It carries the gripper of a small robot ahead of a steel pushing blade, and is replaced when a pupil breaks it. 500 a year.

Datum: the blade's mounting tabs, on the centre line; x forward from the drive axle.

- Hexagonal steel standoffs, 3.18 mm across flats and 17.46 mm tall, rise at (8.9, ±24.8). Washers 5.56 mm across are clamped down from above.
- The leaning blade can be passed only through two slots, 8.6 mm wide and open at the top, at y ±24.8. Its front face lies at x 19.6 at datum height, and leans back as it rises.
- A servo holder bolts on from below with M2.5 screws at (33, 5.75) and (33, −8.25). They reach 3.6 mm above datum; nuts are 4.5 mm across flats and 2 mm thick. Its shoulder stands at x 41.1.
- The fingers sweep 5.9 mm above datum, but only 4.9 mm from x 41.5 forward.
- A controller board's corner lies at (7.9, 21.6), 10 mm up, cut back at 45°.
- A hand may press down with 5 N at (108, ±7) or (95, ±42).

The load must pass the blade through two narrow slots, so the bracket has two arms 7 mm wide, with 0.8 mm clear on each side. They join a plate 56.6 by 20 by 5 mm in front. Printed PLA needs no tooling, and a broken bracket is cheap to replace.

It prints on its underside, so the layers run along the arms. A hand out to one side is the worst case: the near arm takes 5 × 66.8 / 49.6 = 6.7 N, 74 mm ahead of its thinnest section. That section, 7 by 6.35 mm within a 4 mm radius, sees about 11 MPa.

The posts grow across the layers, which is their weak way. They therefore slide over the steel standoffs with 3.8 mm bores, and stand 17.7 mm tall, 0.24 mm proud. A printed height easily strays by 0.1 mm: at 17.5 mm, only 0.04 mm proud, a post that much short would leave the washers on the steel and the bracket 0.06 mm loose. At 17.7 mm even a short one stands 0.14 mm proud, and the washers clamp the print. A 2.5 mm chamfer on each post's inner rear corner clears the controller.

Nuts slide in from behind through 4.7 mm slots. The plate's top stays 0.9 mm under the fingers, its front edge chamfered 1.2 mm.

The model, in build123d:

```python
"""Bracket. Its two posts slide down over the blade's standoffs and stand on the tabs; z = 0 is its underside."""

from build123d import *

SIDES = (-1, 1)  # right, left
FRONT_SCREW = (8.9, 24.8)
STANDOFF_AF = 4.5
BRACKET_T, BRACKET_X, BRACKET_ARM_W = 5, (21, 41), 7
POST_X, POST_H, POST_BORE = (6, 20), 17.7, 3.8  # 0.24 proud of the standoffs, so that the washers clamp even a short print
BRACKET_EDGE = 1.2
TONGUE_SCREW = (33, 7)
TONGUE_NUT_Z = 1.25
TONGUE_NUT_ROOM = 2.75
PIVOT_Y = 7
SERVO_OFFSET = 5.75
SERVO_Y = SERVO_OFFSET - PIVOT_Y
SUNK_CLEAR = 2.9
LOW = (Align.CENTER, Align.CENTER, Align.MIN)
FLIP = Rot(X=180)


def level(z):
    return Plane.XY.offset(z)


def across(y):
    """The plane through y on which x and z are drawn; it extrudes towards -y."""
    return Plane.XZ.offset(-y)


def about(middle, size):
    return middle - size / 2, middle + size / 2


def patch(xs, ys, mode=Mode.ADD, r=0):
    """A rectangle between two values on each axis of a sketch."""
    size = [abs(b - a) for a, b in (xs, ys)]
    with Locations((sum(xs) / 2, sum(ys) / 2)):
        RectangleRounded(*size, r, mode=mode) if r else Rectangle(*size, mode=mode)


def corners(sketch, *points):
    return [sketch.vertices().sort_by_distance((*p, 0))[0] for p in points]


def hexagon(flats, rotation=0, mode=Mode.ADD):
    RegularPolygon(flats / 2, 6, major_radius=False, rotation=rotation, mode=mode)


COLLAR_SCREWS = [(TONGUE_SCREW[0], SERVO_Y + side * TONGUE_SCREW[1]) for side in SIDES]

half = FRONT_SCREW[1] + BRACKET_ARM_W / 2
with BuildPart() as bracket:
    with BuildSketch() as plan:
        patch(BRACKET_X, (-half, half))
        fillet(plan.vertices().group_by(Axis.X)[-1], 2)
    extrude(amount=BRACKET_T)
    chamfer(bracket.edges().group_by(Axis.Z)[-1].group_by(Axis.X)[-1], BRACKET_EDGE)
    for side in SIDES:
        y = side * FRONT_SCREW[1]
        with BuildSketch() as foot:
            patch((POST_X[0], POST_X[1]), about(y, BRACKET_ARM_W))
            fillet(corners(foot, (POST_X[0], side * half)), 2.5)
            chamfer(corners(foot, (POST_X[0], side * (half - BRACKET_ARM_W))), 2.5)  # clears the controller
        extrude(amount=POST_H)
        with BuildSketch(across(y)):
            patch((POST_X[1], POST_X[1] + 4), (0, BRACKET_T + 4))
            with Locations((POST_X[1] + 4, BRACKET_T + 4)):
                Circle(4, mode=Mode.SUBTRACT)
        extrude(amount=BRACKET_ARM_W / 2, both=True)
        with Locations(Pos(FRONT_SCREW[0], y) * FLIP):
            CounterSinkHole(POST_BORE / 2, POST_BORE / 2 + 0.3, counter_sink_angle=90)
    # the servo holder's two nuts slide in from behind
    with Locations(*COLLAR_SCREWS):
        Cylinder(SUNK_CLEAR / 2, TONGUE_NUT_Z, align=LOW, mode=Mode.SUBTRACT)
    with BuildSketch(level(TONGUE_NUT_Z)):
        for x, y in COLLAR_SCREWS:
            patch((BRACKET_X[0], x), about(y, STANDOFF_AF + 0.2))
            with Locations((x, y)):
                hexagon(STANDOFF_AF + 0.2)
    extrude(amount=TONGUE_NUT_ROOM, mode=Mode.SUBTRACT)

result = bracket.part
```
